A gear motor is bolted to one side of a 4.76 mm steel wall in a small vehicle, and its shaft passes through into a chain case. This part gives the motor's screws something to hold in, on the chain side.

1. The motor axis is the datum. Four M10 x 30 screws sit on a 92 mm square about it, and come through a 14 mm motor flange and the wall.
2. The motor's pilot is 80 mm in diameter and stands 1.2 mm proud of the wall on the chain side.
3. Chain pull is up to 7.7 kN, acting as far as 67 mm from the motor's flange face.
4. The chain runs 22 mm from the wall. The case floor is 72 mm below the axis, and a neighbouring plate begins 110 mm away on one side. On that side, too, the 24 mm sleeve of a chain tightener stands on the wall, 74 mm along and 66 mm above the axis, and is moved down by up to 15 mm as the chain wears.
5. Nobody can hold a nut in there once the case is fitted out.
6. The wall is mild steel and will be welded and coated.
7. 600 are needed a year.

The wall alone offers an M10 screw about three threads, and loose nuts can't be reached. So the threads go into a thick plate of weldable mild steel, laser-cut from 12.7 mm stock and then drilled and tapped in a jig.

The screws have 30 - 14 - 4.76 = 11.2 mm left for the plate. They engage by more than their own diameter and end 1.5 mm short of the far face, so nothing sticks out toward the chain. The plate leaves over 9 mm to the chain.

Chain pull tries to tilt the motor with 7.7 kN x 67 mm = 516 N m. Over about 105 mm from the flange's edge to the far pair of screws, that is 2.5 kN a screw, which is light for M10.

The outline is 122 mm square, which leaves 15 mm from each screw's axis to the edges, and the corners have a radius of 15. At its lowest, the tightener's sleeve comes within 1.3 mm of the nearest corner, so the weld that holds the plate to the wall must stop 25 mm short of that corner on both edges.

A bore of 80.3 mm would leave the pilot only 0.15 mm a side. The laser cut, the welding and the paint can use that up, and the pilot would then catch before the motor's flange lies on the wall. The hole in the wall centres the motor, so the plate's bore is 82 mm, which gives 1 mm a side.

The model, in build123d:

```python
"""Motor pad."""

from build123d import *

SIDES = (1, -1)
ARM_T = 12.7
BOLT_SQUARE = 92
PAD = 122
PAD_T = ARM_T
SQUARE = [(a * BOLT_SQUARE / 2, b * BOLT_SQUARE / 2) for a in SIDES for b in SIDES]
PILOT_HOLE = 82  # clear of the 80 pilot, which the wall centres


def spread(place, pattern):
    return [(place[0] + u, place[1] + v) for u, v in pattern]


def outline(plane, points, radius=0):
    with BuildSketch(plane, mode=Mode.PRIVATE) as sketch:
        with BuildLine():
            Polyline(*points, close=True)
        make_face()
        if radius:
            fillet(sketch.vertices(), radius)
    return sketch.sketch


def circles(plane, points, d):
    with BuildSketch(plane, mode=Mode.PRIVATE) as sketch:
        with Locations(*points):
            Circle(d / 2)
    return sketch.sketch


def oblong(plane, centre, w, h, radius=0):
    return outline(plane, spread(centre, [(-w / 2, -h / 2), (w / 2, -h / 2), (w / 2, h / 2), (-w / 2, h / 2)]), radius)


def holes(plane, points, d, reach=1000):
    extrude(circles(plane, points, d), reach, both=True, mode=Mode.SUBTRACT)


bore = PILOT_HOLE
thread = 10

with BuildPart() as pad:
    extrude(oblong(Plane.XY, (0, 0), PAD, PAD, 15), PAD_T)
    holes(Plane.XY, [(0, 0)], bore)
    holes(Plane.XY, SQUARE, thread)

result = pad.part
```
